One design of pin serves in two places on a strap tensioner: as a pivot for its lever and as a guide for a strap. Each unit has two of each, so 400 are needed a year.

**As a pivot**
- Screwed into the lever: a 12.7 mm seat 9.25 mm deep, with a 3/8-16 UNC thread 19 mm deep below it.
- Then a 0.5 mm gap and a lug 22 mm wide with a 12.8 mm bore, which presses on it with up to 1,650 N.
- A strap passes 0.5 mm outside the lug, so nothing may stand out there.

**As a guide**
- Screwed into a 3/8-16 UNC thread right through a 22 mm lug, and seated on the lug's face.
- The strap is 25 mm wide, centred 13 mm from that face, and presses sideways with up to 700 N.

Both are fitted from the free end with a hexagon key, and work in rain and mud.

The strap beside the pivot rules out a head, so the key goes into a 1/4 in socket in the shoulder's end, 6 mm deep. The shoulder is 31.75 mm long: 9.25 mm of seat, 0.5 mm of gap and 22 mm of lug, flush with the lug's face. As a guide, the same length reaches 6 mm past the strap.

Its diameter is 12.65 mm, a running fit in the 12.8 mm bore. The thread is 16 mm long and starts with a 3 mm relief, 7.3 mm across, so that the shoulder seats fully.

That relief is the weakest section. As a guide without any help from tightening, it sees 700 × 16 / 38 = 295 MPa. As a pivot, the shoulder sees 1,650 × 11.5 / 199 = 95 MPa. Annealed 304 stainless yields at about 205 MPa, so the stud is turned from tempered 420 with a yield of 450 MPa. The socket is drilled first and then broached.

The model, in CadQuery:

```python
"""Stud."""

from math import cos, radians, tan
import cadquery as cq

INCH = 25.4
UNC_3_8 = (INCH * 3 / 8, INCH / 16, 8)
STRAP_BOLT = (INCH / 2, INCH * 5 / 4, UNC_3_8, 16, 19, 8, INCH / 4)
SHAFT_PLAY, NECK_L, THREAD_CHAMFER, END_CHAMFER = 0.05, 3, 1, 0.5
SOCKET_DEPTH = 6
PILOT_D = 6.5
PILOT_DEPTH = 8


def drilled(d, depth):
    """A blind hole down from z = 0, with its drill point."""
    return (
        cq.Workplane("XZ")
        .polyline([(0, 0), (0, -depth - d / 2 / tan(radians(59))), (d / 2, -depth), (d / 2, 0)])
        .close()
        .revolve(360, (0, 0, 0), (0, 1, 0))
    )


def relief(thread):
    major, pitch, _ = thread
    return round(major - 1.4 * pitch, 1)


def threaded_pin(d, length, thread, thread_l):
    """A shoulder that stands on z = 0, with a relief and a thread below it."""
    return (
        cq.Workplane("XY")
        .circle(d / 2)
        .extrude(length)
        .faces(">Z")
        .edges()
        .chamfer(END_CHAMFER)
        .faces("<Z")
        .workplane()
        .circle(relief(thread) / 2)
        .extrude(NECK_L)
        .faces("<Z")
        .workplane()
        .circle(thread[0] / 2)
        .extrude(thread_l - NECK_L)
        .faces("<Z")
        .edges()
        .chamfer(THREAD_CHAMFER)
    )


# Headless: pivot of the lever, and guide of a strap. The head's diameter and height in STRAP_BOLT are not used
d, length, thread, thread_l, _, _, key = STRAP_BOLT
socket = (
    cq.Workplane("XY", origin=(0, 0, length))
    .polygon(6, key / cos(radians(30)))
    .extrude(-SOCKET_DEPTH)
)
stud = (
    threaded_pin(d - SHAFT_PLAY, length, thread, thread_l)
    .cut(socket)
    .cut(drilled(PILOT_D, PILOT_DEPTH).translate((0, 0, length)))
)

result = stud
```
